The cable sockets of a microscope stage are wired from below, in wells milled into the underside of its base plate. Each well needs a cover that keeps fingers and wiping cloths off solder joints carrying up to 120 V, and that comes off for repair.

Take the well's centre line and the base plate's right-hand edge as datum. The well is 14 mm wide and runs from 5 to 88 mm in from the edge. The plate has M2.5 threads 20 mm in, 10 mm behind the line, and 68 mm in, 10 mm in front of it. At one well, the plate's rear edge is only 15.5 mm from the line. The plate is earthed through the sockets' shells.

The stage is 30 mm thick without covers and may be 36 mm with them and their screws. It is wiped with water and 70% ethanol. Two wells per stage, 400 a year.

A flat lid on the underside is enough, since the well itself holds the wiring. It is 88 × 26 mm, so it overlaps the well by 6 mm along each side, 3 mm at the inner end and 2 mm at the outer. It stops 3 mm short of the right-hand edge and 2.5 mm short of the nearer rear edge, so it does not catch a hand that lifts the stage.

The sheet is 1 mm thick. With 1.4 mm button heads it adds 2.4 mm, which makes the stage 32.4 mm thick against the 36 mm allowed. It spans only 14 mm, so it needs no ribs or folds.

Two 2.9 mm holes take M2.5 screws. They lie diagonally, one on each side of the well, so both long edges are held with two screws.

Laser cutting from 5052 sheet gives the outline and holes in one step, without a tool. Anodising stands up to the wiping. But it also insulates: anodised all over, the lid would have no sure path to earth, and a lead that comes loose could put 120 V on it. So a 5 mm circle around the hole nearer the right-hand edge is masked on the outside, and the screw's 4.7 mm head bears on bare metal there. The base plate's designer is asked to keep the M2.5 thread under this hole, 20 mm in from the edge, free of anodising too, at both wells. The screw then joins the lid to the earthed plate. The corners are rounded to 4 mm.

The model, in OpenSCAD:

```openscad
// Well cover, as it sits under the base plate. x = 0 is the plate's middle, so its right-hand edge is at x = 200;
// y = 0 is the well's centre line, with the rear at +y; z = 0 is the plate's underside, with the lid below it.

$fn = 96;
eps = 0.01;

CLEAR = 2.9;  // clearance hole for M2.5
STAGE_L = 400;
WELL_X = [112, STAGE_L / 2 - 5];
WELL_W = 14;
COVER_T = 1;
WELL_SCREWS = [for (p = [[132, -1], [180, 1]]) [p[0], p[1] * (WELL_W / 2 + 3)]];  // the one at x = 180 earths the lid: mask a 5 mm circle around it on the outside

// A box with rounded upright edges; xs and zs are ranges, y is a width about 0.
module block(xs, y, zs, r) {
    translate([xs[0], -y / 2, zs[0]])
        linear_extrude(zs[1] - zs[0])
            offset(r) offset(delta = -r)
                square([xs[1] - xs[0], y]);
}

module holes(places, d, z0, z1) {
    for (p = places)
        translate([p[0], p[1], z0 - eps])
            cylinder(d = d, h = z1 - z0 + 2 * eps);
}

difference() {
    block([WELL_X[0] - 3, WELL_X[1] + 2], WELL_W + 12, [-COVER_T, 0], 4);
    holes(WELL_SCREWS, CLEAR, -COVER_T, 0);
}
```
